A stainless utility box stands beside a power tower, and the corner between them is open to the service aisle. Cover it, and give the site's water and air lines their connection plate there.

Measure x from the box's right side, y back from its front, z from the floor. The box is 80 to 765 mm high. The tower's side wall is at y = 230, and its door's face at x = 156; finish flush with that face. Below z = 375 a separate skirt closes the corner from x = 115 on. The cover is welded to the box's side, and the skirt to the cover.

Three stainless tubes with 1.5 mm walls end at your plate and are welded to it from inside:
- water in, 42 mm, at y = 135, z = 868
- water out, 42 mm, at y = 80, z = 818
- air, 16 mm, at y = 180, z = 908

People brush past, and water may drip. Fifty a year.

Stainless tubes are to be welded on and water may drip, so the cover is stainless 304, as the box is, and 2 mm thick to suit 1.5 mm tube walls. It is painted white.

One sheet does both jobs. It starts at the box, runs 115 mm along the front, turns 45°, crosses the corner as a 40 × 40 mm chamfer, turns 45° again and runs back to y = 228, just short of the tower's wall. The chamfer keeps a sharp corner out of the aisle, and two bends stiffen a tall sheet.

The front stops at z = 760, near the box's top. Only the side rises to 925, because the tubes end there. Its front top corner, at y = 52, stands free, and a square one could cut people who brush past: it is rounded to 20 mm, and all free edges are broken. Below 375 the corner is cut away for the skirt, while the front goes on down to 55.

The openings are 39, 39 and 13 mm, the tubes' own bores, so each tube's wall butts against the sheet and the flow meets no step. There are also four 6 mm holes in the front.

Plain holes in 2 mm sheet would give the site's lines nothing to fasten to. So the cover has three stainless stubs, 25 mm long and welded round the openings from outside: G 1½ with a 39 mm bore for each water line, and G ½ with a 13 mm bore for the air. The sheet is flush with the door's face, and only the stubs stand out from it, to meet the site's lines. Their threads and ends are kept free of paint.

The model, in OpenSCAD:

```openscad
// Corner cover. The brief's x = 0 is at UTILITY_X1 here, and its y = 0 at UTILITY_Y.

$fn = 96;

SKIN = 2;
TOWER_X1 = 1640;
TOWER_Y0 = -290;
UTILITY_X1 = 1484;
UTILITY_Y = -520;
CORNER_COVER_ZS = [55, 760];
CORNER_FOLD_X = 1599;
CORNER_SEAM_Z = 375;
CORNER_HOLES = [[1503, 85], [1572, 85], [1555, 735], [1555, 750]];
HOSES = [  // y, height, d, outside of the stub's thread
    [-385, 868, 42, 47.8],  // Water feed hose, G 1 1/2
    [-440, 818, 42, 47.8],  // Water return hose, G 1 1/2
    [-340, 908, 16, 20.95],  // Air hose, G 1/2
];
HOSE_WALL = 1.5;
HOSE_PLATE_TOP = 925;
HOSE_PLATE_R = 20;  // of its free corner
STUB_L = 25;

BEND_R = 1.5 * SKIN;  // to the middle of the sheet
eps = 0.01;
low = CORNER_COVER_ZS[0];

module block(x0, x1, y0, y1, z0, z1) {
    translate([x0, y0, z0])
        cube([x1 - x0, y1 - y0, z1 - z0]);
}

function arc(centre, r, a0, a1, steps = 24) =
    [for (i = [0 : steps])
        let (a = a0 + (a1 - a0) * i / steps)
        centre + r * [cos(a), sin(a)]];

// The sheet round the tower's chamfered corner, with two 45 degree bends.
module corner_profile() {
    x = TOWER_X1 - SKIN / 2;
    y = UTILITY_Y + 5;
    setback = BEND_R * tan(22.5);
    bend_1 = [CORNER_FOLD_X - setback, y + BEND_R];
    bend_2 = [x - BEND_R, UTILITY_Y + 45 + setback];
    outer = BEND_R + SKIN / 2;
    inner = BEND_R - SKIN / 2;

    polygon(concat(
        [[UTILITY_X1, y - SKIN / 2]],
        arc(bend_1, outer, -90, -45),
        arc(bend_2, outer, -45, 0),
        [[x + SKIN / 2, TOWER_Y0 - 2], [x - SKIN / 2, TOWER_Y0 - 2]],
        arc(bend_2, inner, 0, -45),
        arc(bend_1, inner, -45, -90),
        [[UTILITY_X1, y + SKIN / 2]]
    ));
}

// The fab's water and air lines join at its raised side.
difference() {
    union() {
        translate([0, 0, low])
            linear_extrude(HOSE_PLATE_TOP - low)
                corner_profile();

        // Stubs for the fab's lines, welded on from outside; their threads are not drawn.
        for (hose = HOSES)
            translate([TOWER_X1 - SKIN / 2, hose[0], hose[1]])
                rotate([0, 90, 0])
                    cylinder(d = hose[3], h = STUB_L + SKIN / 2);
    }

    block(UTILITY_X1 - eps, TOWER_X1 + SKIN, UTILITY_Y, UTILITY_Y + 52,
          CORNER_COVER_ZS[1], HOSE_PLATE_TOP + eps);
    block(CORNER_FOLD_X - 3, TOWER_X1 + SKIN, UTILITY_Y, TOWER_Y0,
          low - eps, CORNER_SEAM_Z);

    // Rounds the raised side's free corner. All free edges are broken too; that is not drawn.
    difference() {
        block(TOWER_X1 - SKIN - eps, TOWER_X1 + eps,
              UTILITY_Y + 52 - eps, UTILITY_Y + 52 + HOSE_PLATE_R,
              HOSE_PLATE_TOP - HOSE_PLATE_R, HOSE_PLATE_TOP + eps);
        translate([TOWER_X1 - SKIN - 1, UTILITY_Y + 52 + HOSE_PLATE_R, HOSE_PLATE_TOP - HOSE_PLATE_R])
            rotate([0, 90, 0])
                cylinder(r = HOSE_PLATE_R, h = SKIN + 2);
    }

    for (p = CORNER_HOLES)
        translate([p[0], UTILITY_Y, p[1]])
            rotate([-90, 0, 0])
                cylinder(d = 6, h = 10);

    for (hose = HOSES)
        translate([TOWER_X1 + STUB_L + eps, hose[0], hose[1]])
            rotate([0, -90, 0])
                cylinder(d = hose[2] - 2 * HOSE_WALL, h = STUB_L + SKIN + 2 * eps);
}
```
